The lower front band of a robot's white body shell is yours. It closes the shell below the nose and gives the floor's seal a face to press on.

Measure from the centreline, back from the band's front face, and up from its hem. The nose and side panels end at height 56 along this outer line: straight across to 313 mm each side, then slanting to 391 mm out and 35 mm back, then straight back. On each flank the band ends on a slanting line, from 196 mm back at the hem to 248 mm back at the top.

Inside, a sponge strip fills the 4 mm gap to the floor's upright edge. An M5 screw on each side, 112 mm back and 24 mm up, holds the shell to the floor. Round each screw a spacer, 18 mm across and 3.75 mm long with a 9 mm bore, is welded to the band's inner face and carries the screw's pull across the gap. The finished shell may be a millimetre or two out in height. Outdoors, rain and spray.

The seal wants one smooth face without joints, so the whole band is a single strip of 1.5 mm 5052. It is laser-cut and bent four times: 24 degrees at each front corner and 66 degrees where the slant meets the side. The inside radius is 1.5 mm, equal to the sheet.

The top edge is cut to meet the panels above with a gap of hundredths of a millimetre, ready for welding. The strip is 56 mm high and its rear ends are cut on the slant. Once welded in, it is powder coated with the rest of the shell.

The screw holes are upright slots, 9 × 6.5 mm. An M5 screw can sit 2 mm high or low in them, which takes up the height error. The slots need a wide washer under the screw's head.

The part in build123d (millimetres):

```python
"""Skirt. x is measured from the centreline, the front points to -y and z is up; the band's front face lies at y = -436 and its hem at z = 505."""

import math
from functools import cache
from build123d import *

SIDES = (1, -1)
SKIN = 1.5
HALF_WIDTH, NOSE_Y, TAIL_Y = 400, -445, 412
HEM_Z, STEP_Z, TOP_Z, DECK_Z = 505, 567, 720, 766
CORNER_X, CORNER_Y, TAIL_CORNER = 315, -407, 12
INSET, BEVEL_DROP = 9, 6  # the lower band lies behind a bevel
ARCH_FRONT, ARCH_REAR = (-240, -188), (49, 17)  # y of the side notch at its foot and at its top
NOTCH_MITRE = (2.5, 6.5)  # its two bevels stop short of their corner, at root and tip
LEDGE_X, GUSSET_TAB = 172, 14
NOTCH_X, NOTCH_Y, NOTCH_Z = 141, -352, 657
DECK_X, DECK_FRONT, DECK_REAR = 138, -316, 281
RECESS_Y, RECESS_TOP_X, RECESS_FOOT_X, RECESS_Z = 400, 247, 168, 552
RECESS_BEVEL, RECESS_SILL = 12, 9
SLOPE_FOOT_X, SLOPE_FOOT_Z = 160, 692
SHELL_SCREW_Y, SHELL_SCREW_Z = (-324, 294), 529
SHELL_SLOT = (9, 6.5)


def sides_of(points):
    return list(zip(points, points[1:] + points[:1]))


def normal_of(points):
    return sum((a.cross(b) for a, b in sides_of(points)), Vector()).normalized()


def facet(outward, *points, side=1):
    """One flat face of a sheet piece, by its corners on the outer skin; side -1 mirrors it in x."""
    points = [Vector(side * x, y, z) for x, y, z in points]
    return points if normal_of(points).dot(Vector(side * outward[0], *outward[1:])) > 0 else points[::-1]


def across(outward, *points):
    """A facet that is symmetric in x, by the corners of its left half."""
    return facet(outward, *points, *[(-x, y, z) for x, y, z in points[::-1]])


def meetings(face, others):
    """Where a facet meets others: its edge, the other facet and its edge, and the angle of the fold (convex is positive)."""
    for k, (a, b) in enumerate(sides_of(face)):
        way = (b - a).normalized()
        for j, other in enumerate(others):
            for m, (c, d) in enumerate(sides_of(other)):
                in_line = (c - a).cross(way).length + (d - a).cross(way).length < 1e-3
                if in_line and min((c - a).dot(way), (b - a).length) - max((d - a).dot(way), 0) > 1:
                    yield k, j, m, math.atan2(normal_of(face).cross(normal_of(other)).dot(way), normal_of(face).dot(normal_of(other)))


def set_back(face, amounts):
    """A facet's edges, each moved inward by its amount."""
    inward = [normal_of(face).cross((b - a).normalized()) for a, b in sides_of(face)]
    ends = []
    for k, corner in enumerate(face):
        (u, p), (v, q) = (inward[k - 1], amounts[k - 1]), (inward[k], amounts[k])
        c = u.dot(v)
        ends.append((corner + u * p, corner + v * q) if c > 0.999 else (corner + (u * (p - c * q) + v * (q - c * p)) / (1 - c * c),) * 2)
    return [(a[1], b[0]) for a, b in sides_of(ends)]


def folded(thick, faces, neighbours=(), short=0, radius=None):
    """Sheet folded at an inside radius of one thickness, unless one is given: each facet hangs on the first earlier one that it meets.
    Other meetings, also with the neighbours' facets, are open corners for a weld; free edges end short by that much."""
    radius = radius or thick
    back, bends = [[short] * len(face) for face in faces], {}
    for i, face in enumerate(faces):
        for k, j, m, angle in sorted(meetings(face, [*faces, *neighbours]), key=lambda found: found[1]):
            back[i][k] = max(thick * math.tan(angle / 2), 0) + (0.2 if j < len(faces) else 0.02)
            if j < i:
                bends.setdefault(i, (k, j, m, angle))
    for i, (k, j, m, angle) in bends.items():
        back[i][k] = back[j][m] = (radius + thick if angle > 0 else radius) * math.tan(abs(angle) / 2)
    edges = [set_back(face, amounts) for face, amounts in zip(faces, back)]
    with BuildPart() as sheet:
        for face, rim in zip(faces, edges):
            corners = [p for (a, b), (c, _) in sides_of(rim) for p in ([a] if (b - c).length < 1e-6 else [a, b])]
            extrude(Face(Wire.make_polygon(corners)), thick, dir=-normal_of(face))
        for i, (k, j, m, angle) in bends.items():
            (a, b), (c, d), out = edges[i][k], edges[j][m], normal_of(faces[i])
            way = (b - a).normalized()
            a, b = a + way * max((d - a).dot(way), 0), b + way * min((c - b).dot(way), 0)
            axis = Axis(a - out * (radius + thick), way) if angle > 0 else Axis(a + out * radius, -way)
            add(Solid.revolve(Face(Wire.make_polygon([a, b, b - out * thick, a - out * thick])), math.degrees(abs(angle)), axis))
    return sheet.part


def front_slope_y(z):
    return DECK_FRONT + (NOTCH_Y - DECK_FRONT) * (DECK_Z - z) / (DECK_Z - NOTCH_Z)


CORNER_TURN = math.atan2(CORNER_Y - NOSE_Y, HALF_WIDTH - CORNER_X)
SKIRT_X, SKIRT_Y, SKIRT_Z = HALF_WIDTH - INSET, NOSE_Y + INSET, STEP_Z - BEVEL_DROP
SKIRT_CORNER_X = CORNER_X - INSET * math.tan(CORNER_TURN / 2)
SKIRT_CORNER_Y = CORNER_Y + INSET * math.tan(math.pi / 4 - CORNER_TURN / 2)
SIDE_END = TAIL_Y - TAIL_CORNER
SLOPE_TOP_Y = DECK_REAR + (RECESS_Y - DECK_REAR) * (DECK_Z - TOP_Z) / (DECK_Z - SLOPE_FOOT_Z)
FRONT, BACK, LEFT, ABOVE, BELOW = (0, -1, 0), (0, 1, 0), (1, 0, 0), (0, 0, 1), (0, 0, -1)


def wall(outward, a, b, low, high, side=1):
    """An upright facet from a to b in plan."""
    return facet(outward, (*a, low), (*b, low), (*b, high), (*a, high), side=side)


def nose_facets():
    inner, outer = (CORNER_X, NOSE_Y), (HALF_WIDTH, CORNER_Y)
    under_inner, under_outer = (SKIRT_CORNER_X, SKIRT_Y, SKIRT_Z), (SKIRT_X, SKIRT_CORNER_Y, SKIRT_Z)
    return [across(FRONT, (*inner, STEP_Z), (*inner, TOP_Z), (LEDGE_X, NOSE_Y, TOP_Z), (NOTCH_X, NOSE_Y, NOTCH_Z)),
            *[wall(FRONT, inner, outer, STEP_Z, TOP_Z, s) for s in SIDES],
            across(BELOW, (*inner, STEP_Z), under_inner),
            *[facet(BELOW, (*inner, STEP_Z), (*outer, STEP_Z), under_outer, under_inner, side=s) for s in SIDES]]


def skirt_facets():
    inner, outer = (SKIRT_CORNER_X, SKIRT_Y), (SKIRT_X, SKIRT_CORNER_Y)
    return [across(FRONT, (*inner, HEM_Z), (*inner, SKIRT_Z)),
            *[wall(FRONT, inner, outer, HEM_Z, SKIRT_Z, s) for s in SIDES],
            *[facet(LEFT, (*outer, HEM_Z), (SKIRT_X, ARCH_FRONT[0], HEM_Z), (SKIRT_X, ARCH_FRONT[1], SKIRT_Z), (*outer, SKIRT_Z), side=s) for s in SIDES]]


def side_facets(side):
    x, sill = HALF_WIDTH, HEM_Z + BEVEL_DROP
    top, foot = Vector(x, ARCH_REAR[1], STEP_Z), Vector(x, ARCH_REAR[0], sill)
    down = (foot - top).normalized()
    lip = Vector(-INSET, down.Z * BEVEL_DROP, -down.Y * BEVEL_DROP)
    root, tip = NOTCH_MITRE
    ledge = [(x, CORNER_Y), (x, SIDE_END), (x - TAIL_CORNER, TAIL_Y), (RECESS_TOP_X, TAIL_Y), (RECESS_TOP_X - RECESS_BEVEL, RECESS_Y), (LEDGE_X, RECESS_Y),
             (LEDGE_X, SLOPE_TOP_Y), (LEDGE_X, front_slope_y(TOP_Z)), (LEDGE_X, NOSE_Y), (CORNER_X, NOSE_Y)]
    return [facet(LEFT, (x, CORNER_Y, STEP_Z), top, foot, (x, SIDE_END, sill), (x, SIDE_END, TOP_Z), (x, CORNER_Y, TOP_Z), side=side),
            facet(ABOVE, *[(*p, TOP_Z) for p in ledge], side=side),
            facet(BELOW, (x, CORNER_Y, STEP_Z), (x, top.Y - root, STEP_Z), (SKIRT_X, top.Y - tip, SKIRT_Z), (SKIRT_X, SKIRT_CORNER_Y, SKIRT_Z), side=side),
            facet(FRONT, top + down * root, foot, foot + lip, top + down * tip + lip, side=side),
            facet(BELOW, foot, (x, SIDE_END - SKIN * 2, sill), (SKIRT_X, SIDE_END - SKIN * 2 + INSET, HEM_Z), (SKIRT_X, foot.Y, HEM_Z), side=side)]


def rear_facets():
    x = HALF_WIDTH - TAIL_CORNER
    return [across(BACK, (x, TAIL_Y, HEM_Z), (x, TAIL_Y, TOP_Z), (RECESS_TOP_X, TAIL_Y, TOP_Z), (RECESS_FOOT_X, TAIL_Y, RECESS_Z)),
            *[wall(BACK, (x, TAIL_Y), (HALF_WIDTH, SIDE_END), HEM_Z, TOP_Z, s) for s in SIDES]]


def recess_facets():
    lean = (RECESS_TOP_X - RECESS_FOOT_X) / (TOP_Z - RECESS_Z)
    top = (RECESS_TOP_X - RECESS_BEVEL, RECESS_Y, TOP_Z)
    foot = (RECESS_FOOT_X - RECESS_BEVEL + lean * RECESS_SILL, RECESS_Y, RECESS_Z + RECESS_SILL)
    return [across(BACK, foot, top, (LEDGE_X, RECESS_Y, TOP_Z), (SLOPE_FOOT_X, RECESS_Y, SLOPE_FOOT_Z)),
            across(BACK, foot, (RECESS_FOOT_X, TAIL_Y, RECESS_Z)),
            *[facet(BACK, foot, top, (RECESS_TOP_X, TAIL_Y, TOP_Z), (RECESS_FOOT_X, TAIL_Y, RECESS_Z), side=s) for s in SIDES]]


def deck_facets():
    front, rear = (DECK_X, DECK_FRONT, DECK_Z), (DECK_X, DECK_REAR, DECK_Z)
    low_front, low_rear = (LEDGE_X, front_slope_y(TOP_Z), TOP_Z), (LEDGE_X, SLOPE_TOP_Y, TOP_Z)
    return [across(ABOVE, front, rear),
            *[facet(ABOVE, front, rear, low_rear, low_front, side=s) for s in SIDES],
            across(ABOVE, rear, low_rear, (SLOPE_FOOT_X, RECESS_Y, SLOPE_FOOT_Z)),
            across(FRONT, front, low_front, (NOTCH_X, NOTCH_Y, NOTCH_Z))]


def notch_facets():
    front, rear = (NOTCH_X, NOSE_Y, NOTCH_Z), (NOTCH_X, NOTCH_Y, NOTCH_Z)
    return [across(ABOVE, front, rear),
            *[facet(ABOVE, front, rear, (LEDGE_X, front_slope_y(TOP_Z), TOP_Z), (LEDGE_X, NOSE_Y, TOP_Z), side=s) for s in SIDES]]


def gusset_facets(side):
    """The cheek between the deck's rear slope and the ledge, and its tab under the ledge."""
    foot = Vector(SLOPE_FOOT_X, RECESS_Y, SLOPE_FOOT_Z)
    front, rear = [foot + (Vector(LEDGE_X, y, TOP_Z) - foot) * (1 - SKIN / (TOP_Z - SLOPE_FOOT_Z)) for y in (SLOPE_TOP_Y, RECESS_Y)]
    a, b, tab = front + (0, 6 * SKIN, 0), rear - (0, 2 * SKIN, 0), Vector(GUSSET_TAB, 0, 0)
    return [facet(ABOVE, front, foot, rear, side=side), facet(ABOVE, a, b, b + tab, a + tab, side=side)]


@cache
def shell_facets():
    return nose_facets() + skirt_facets() + rear_facets() + recess_facets() + deck_facets() + notch_facets() + [f for s in SIDES for f in side_facets(s) + gusset_facets(s)]


def on_side(side, x, y, z):
    """A place on the left or right flank, z outward and y up."""
    return Plane((side * x, y, z), (0, side, 0), (side, 0, 0)).location


with BuildPart() as skirt:
    add(folded(SKIN, skirt_facets(), shell_facets()))
    for side in SIDES:
        with BuildSketch(Plane(on_side(side, SKIRT_X, SHELL_SCREW_Y[0], SHELL_SCREW_Z))):
            SlotOverall(*SHELL_SLOT, rotation=90)
        extrude(amount=-SKIN, mode=Mode.SUBTRACT)

result = skirt.part
```
